On each side of a drone's landing gear, a bar ties the front leg to the rear one and holds an end of the cross bar that carries the pumps.
- Legs: parallel carbon tubes, 25 mm outside, 21 inside, axes 286 mm apart. Each has a 16.1 mm hole in the wall that faces the other leg, and an M4 bolt across its axis at that height.
- The legs lean 16° inward; the cross bar is level. It meets the bar 105 mm from the bar's middle, toward the nose, and is held by an M5 screw through the bar.
- Pumps and bracket weigh about 1 kg. In a hard landing they count three times, and they hang nearer the left side: about 23 N there and 6 N on the right.
- The full craft weighs 67 kg. The same landing spreads the leaning legs, and the cross bar holds the two sides together. The legs are 509 mm long and fixed at the top; the bars sit 383 mm down them.
- Mud, spray and daily washing.
- The left and right sides should share one part. 600 a year.

The pumps' 23 N is little beside the pull of the cross bar. Three times 67 kg puts 493 N on each leg, and 493 × sin 16° = 136 N of it bends the leg outward at its foot. To hold the leg still at the bar takes 136 × (3 × 509 − 383) / (2 × 383) = 203 N across it, or 211 N level: at most 422 N for both legs. The cross bar pulls 38 mm from the front leg's axis, so the bar bends with 422 × 38 × 248 / 286 = 13,900 N mm. At the 5.5 mm hole its section modulus is 152 mm³, which makes 91 MPa, and 6063-T6 yields at about 170. The tube holds, so the joints settle this part. I saw it from drawn 6063-T6 tube, 16 × 2 mm, then drill it and anodise it. Common extruded tube may be 0.25 mm over size, so I order this one to be at most 16.05 mm outside when anodised; then it slides into the legs' 16.1 mm holes.

It is 299 mm long, so each end goes 6.5 mm past the leg's axis. That puts 4.25 mm of metal behind the 4.5 mm bolt hole. It can't be much longer: the corners of the bar's end are already only 0.2 mm from the leg's inner wall.

The cross bar's hole is 5.5 mm and turned 16° from the leg bolts, so that its screw lies level while the legs lean. I drill it at both ends, 105 mm either side of the middle. Turned end for end, the same bar then fits the other side, and one hole stays unused. Left open, its two mouths would let spray and wash water into the bar and through its open ends into the legs, so I close each with a push-in plug of soft EPDM for a 5.5 mm hole. The plug has to seal in the hole itself, since a flat head can't lie tight on a round tube, and to reach less than 6 mm into the 12 mm bore, where the two face each other. They go in at assembly, because a bar that is plugged earlier fits only one side.

The part in CadQuery (millimetres):

```python
"""Side bar."""

import cadquery as cq

LEG_X = 143
SPLAY = 16
BAR_D = 16
BAR_WALL = 2
BAR_PAST = 6.5
CROSS_X = 105

SIDE_BAR_HOLES = [(side * x, turn, d) for side in (1, -1) for x, turn, d in ((LEG_X, 0, 4.5), (CROSS_X, -SPLAY, 5.5))]  # at assembly, the unused 5.5 mm hole gets a rubber plug in each mouth
d = BAR_D
wall = BAR_WALL
length = 2 * (LEG_X + BAR_PAST)
holes = SIDE_BAR_HOLES

tube = cq.Workplane("YZ").circle(d / 2).circle(d / 2 - wall).extrude(length / 2, both=True)
for x, turn, size in holes:
    drill = (
        cq.Workplane("XZ", origin=(x, 0, 0))
        .transformed(rotate=(turn, 0, 0))
        .circle(size / 2)
        .extrude(d, both=True)
    )
    tube = tube.cut(drill)

result = tube
```
